A welding robot's gun cables and hoses climb past the spring balancer on its turning base. They need a fixing point there, and cover on their outer side.

Datum: lowest fixing screw, on the plane of the spacers' ends; x forward, z up.
- Fixing: three M8 screws through spacers, at (0, 0), (0, 140) and (−53, 70).
- Cable strap, on the inner side: centre (−88, 228), two M6 screws 96 apart, one above the other; its feet are 62 wide and 114 long overall.
- The bundle, 36 mm thick, climbs behind the part near x = −188 from z = 50 to 170, then runs forward through the strap.
- Pull at the strap: 200 N in any direction.
- Spatter, dust, and knocks from people working in the cell.
- 400 a year, on view from outside.

Everything this part touches lies in one plane, so it is a flat plate: S235, laser-cut and painted, with no bends. It is 6 mm thick because the strap's M6 screws are threaded straight into it. A nut on the outside would catch on things.

The outline follows the job. The upper end carries the strap, with 11 mm of plate above its top screw. The rear edge goes back to x = −220, from z = 45 up to z = 210. The climbing bundle reaches x = −206, so an edge at x = −194 that slopes in from z = 170 would leave 12 mm of its 36 bare, and about half of it where it bends forward to the strap. The 14 mm to spare are there because the bundle bows as it climbs. Where it bends with a radius of 58 mm, from z = 170 up to the strap's 228, its outer side stays 11 mm inside the sloping edge. The front edge runs straight down at x = 34, as there is nothing to carry or cover in front of it.

The three fixing screws form a triangle, so a pull at the strap can't turn the plate about one line of screws. Their holes are 9 mm, the usual clearance for M8, which allows 0.5 mm each way for the machined, tapped holes behind long spacers. All corners are rounded, by 6 mm, because people brush past this edge. That alone would leave the long edges as sharp as the laser cuts them, so they are broken by 0.5 mm all round, on both faces, before painting.

The threads are tapped in a jig after cutting.

CAD program (FreeCAD, mm):

```python
"""Cable guard. The brief's datum lies at (-262, 414, 420) here, and the outer side looks to +y."""

import FreeCAD as App
import Part
from FreeCAD import Vector

BRACKET = 6  # sheet that is tapped M6
CLEAR = {3: 3.4, 4: 4.5, 5: 5.5, 6: 6.6, 8: 9, 10: 11, 12: 13.5, 16: 17.5, 20: 22}
Y = Vector(0, 1, 0)

GUARD_SCREWS = [(-262, 560), (-262, 420), (-315, 490)]
STRAP_FOOT = 48
GUARD_Y, GUARD_STRAP_AT = 414, (-350, 648)
EDGE_BREAK = 0.5  # people brush past the laser-cut edges
CORNER_RADIUS = 6
# The rear edge covers the climbing bundle, which reaches x = -468, with room for its bow
CABLE_GUARD = [(-228, 378), (-228, 607), (-320, 707), (-385, 707), (-482, 630), (-482, 465), (-366, 365)]

points = [Vector(x, GUARD_Y, z) for x, z in CABLE_GUARD]
piece = Part.Face(Part.makePolygon(points + points[:1])).extrude(Y * BRACKET)

middle = GUARD_Y + BRACKET / 2
corners = [e for e in piece.Edges if abs(e.CenterOfMass.y - middle) < 0.1]
piece = piece.makeFillet(CORNER_RADIUS, corners)

rims = [e for e in piece.Edges if abs(e.CenterOfMass.y - middle) > BRACKET / 2 - 0.1]
piece = piece.makeChamfer(EDGE_BREAK, rims)  # all round, on both faces

strap_x, strap_z = GUARD_STRAP_AT
strap_screws = [(strap_x, strap_z + STRAP_FOOT), (strap_x, strap_z - STRAP_FOOT)]
holes = [(CLEAR[8], at) for at in GUARD_SCREWS] + [(6, at) for at in strap_screws]
piece = piece.cut([Part.makeCylinder(d / 2, BRACKET + 2, Vector(x, GUARD_Y - 1, z), Y) for d, (x, z) in holes])

result = piece
Part.show(result)
```
